A micro servo's motor drives this idler, which passes the motion on to a larger wheel. Heights are in mm above the gearbox floor.

It turns freely on a fixed 0.8 mm pin. The motor pinion, 3.3 mm away, has 9 teeth of module 0.15, 20 degrees, 1.79 mm over the tips, from height 1.0 to 2.5. Reduce by about 3.9:1 there. The driven wheel is 4.6 mm away on the opposite side: 37 teeth, module 0.2, 20 degrees, 7.8 mm over the tips, height 0.15 to 0.95. Reduce by about 4.6:1. Above that wheel, on its axis, stands a 3.5 mm pinion that must not be touched. A fixed stop lies at height 2.34.

The motor stalls at 1.55 mN m and idles at 17,000 rpm. Expect grease, damp air and 100,000 gears a year.

The ratios give 35 teeth for the wheel and 8 for the pinion. The driven wheel lies low and the motor pinion high, so this gear carries its own pinion underneath, with its wheel passing 0.35 mm above the driven one.

The wheel is 5.42 mm over its tips. That leaves 4.6 − 2.71 − 1.75 = 0.14 mm to the pinion beside it. Its face is 0.8 mm; the pinion is 1.23 mm long and covers the driven wheel's full face.

At stall the gear carries 1.55 × 35 / 9 = 6.03 N mm, so the pinion's teeth see 6.03 / 0.818 = 7.4 N. Only 0.25 mm of material lies between their roots and the bore, hence fully rounded roots.

I mould both rings of teeth in one piece of glass-filled PBT, which hardly swells in damp air. The bore has 0.03 mm of play. A 1.9 mm collar on top, 0.1 mm high, keeps the wheel's face off the stop.

The part in CadQuery (millimetres):

```python
"""First gear. Its pinion stands on the gearbox floor, and its wheel passes over the driven wheel. z = 0 is the gear's underside, 0.07 above that floor"""

import math
import cadquery as cq

DECK_Z = 17.0  # the gearbox floor, as a height in the whole servo
STAGES = [(0.15, 9, 35), (0.2, 8, 37), (0.25, 12, 30), (0.35, 9, 20), (0.35, 9, 20)]
CENTRES = [3.3, 4.6, 5.2, 5.2, 5.2]
FORMS = [(20, 1.79, 5.42, 2.0), (20, 2.18, 7.8, 2.0), (25, 3.5, 7.8, 1.63), (20, 4.04, 7.76, 1.8), (20, 4.04, 7.76, 1.8)]
BACKLASH = 0.025
ROOT_CLEAR, PINION_ROUND, WHEEL_ROUND = 0.2, 0.45, 0.55  # in modules; the last two are the heights of the rounded roots
END_PLAY = 0.07
BORE_PLAY = 0.03
PASSING = 0.15
FACES, GAPS = [0.8, 0.8, 1.05, 1.85, 3.5], [0.35, 0.4, 0.35]  # of the five wheels, and between the last four
WHEEL_Z = [DECK_Z + PASSING + sum(FACES[1:k]) + sum(GAPS[: k - 1]) for k in (2, 1, 2, 3, 4)]  # their undersides; the first lies level with the third
FIRST_THRUST_D = 1.9
THRUST_H = 0.1
FIRST_PIN_D = 0.8
OUTPUT_Z, OUTPUT_FACE = WHEEL_Z[4], FACES[4]
GEAR_TOPS = [WHEEL_Z[0] + FACES[0] + THRUST_H, WHEEL_Z[3] - END_PLAY, OUTPUT_Z - END_PLAY, OUTPUT_Z + OUTPUT_FACE + 2 * THRUST_H]
GEAR_STEPS = [(DECK_Z + END_PLAY, WHEEL_Z[0]), *[(WHEEL_Z[k], WHEEL_Z[k] + FACES[k]) for k in (1, 2, 3)]]
GEAR_Z = [(*steps, top - THRUST_H, top) for steps, top in zip(GEAR_STEPS, GEAR_TOPS)]


def polar(r, degrees):
    return r * math.cos(math.radians(degrees)), r * math.sin(math.radians(degrees))


def tip_r(stage, wheel):
    return FORMS[stage][1 + wheel] / 2


def root_r(stage, wheel):
    return CENTRES[stage] - tip_r(stage, not wheel) - ROOT_CLEAR * STAGES[stage][0]


def teeth(stage, z, wheel):
    """The involute outline of a stage's wheel or pinion at height z, with a tooth on +X and fully rounded roots."""
    (module, *counts), (angle, *_, thick) = STAGES[stage], FORMS[stage]
    count, alpha, tip, root = counts[wheel], math.radians(angle), tip_r(stage, wheel), root_r(stage, wheel)
    base = module * count / 2 * math.cos(alpha)
    involute = lambda a: math.tan(a) - a
    if wheel:  # its teeth fill what the pinion's leave free at the working pressure angle
        working = math.acos(module * sum(counts) / 2 * math.cos(alpha) / CENTRES[stage])
        thick = math.pi + sum(counts) * (involute(working) - involute(alpha)) - thick - BACKLASH / module
    half = lambda r: math.degrees(thick / count + involute(alpha) - involute(math.acos(min(base / r, 1))))
    foot, step = root + (WHEEL_ROUND if wheel else PINION_ROUND) * module, 360 / count
    radii = [foot + (tip - foot) * k / 6 for k in range(7)]
    outline = cq.Workplane("XY", origin=(0, 0, z)).moveTo(*polar(foot, -half(foot)))
    for at in (k * step for k in range(count)):
        outline = (
            outline.spline([polar(r, at - half(r)) for r in radii[1:]], includeCurrent=True)
            .threePointArc(polar(tip, at), polar(tip, at + half(tip)))
            .spline([polar(r, at + half(r)) for r in radii[-2::-1]], includeCurrent=True)
            .threePointArc(polar(root, at + step / 2), polar(foot, at + step - half(foot)))
        )
    return outline.close()


under, pinion_top, wheel_top, top = (z - GEAR_Z[0][0] for z in GEAR_Z[0])
bore_d, lead_in = FIRST_PIN_D + BORE_PLAY, 0.08

pinion = teeth(1, under, wheel=False).extrude(pinion_top)
wheel = teeth(0, pinion_top, wheel=True).extrude(wheel_top - pinion_top)

result = (
    pinion.union(wheel)
    .faces(">Z")
    .workplane(origin=(0, 0, 0))
    .circle(FIRST_THRUST_D / 2)
    .extrude(top - wheel_top)
    .faces("<Z")
    .workplane(origin=(0, 0, 0))
    .cskHole(bore_d, bore_d + 2 * lead_in, 90)
)
```
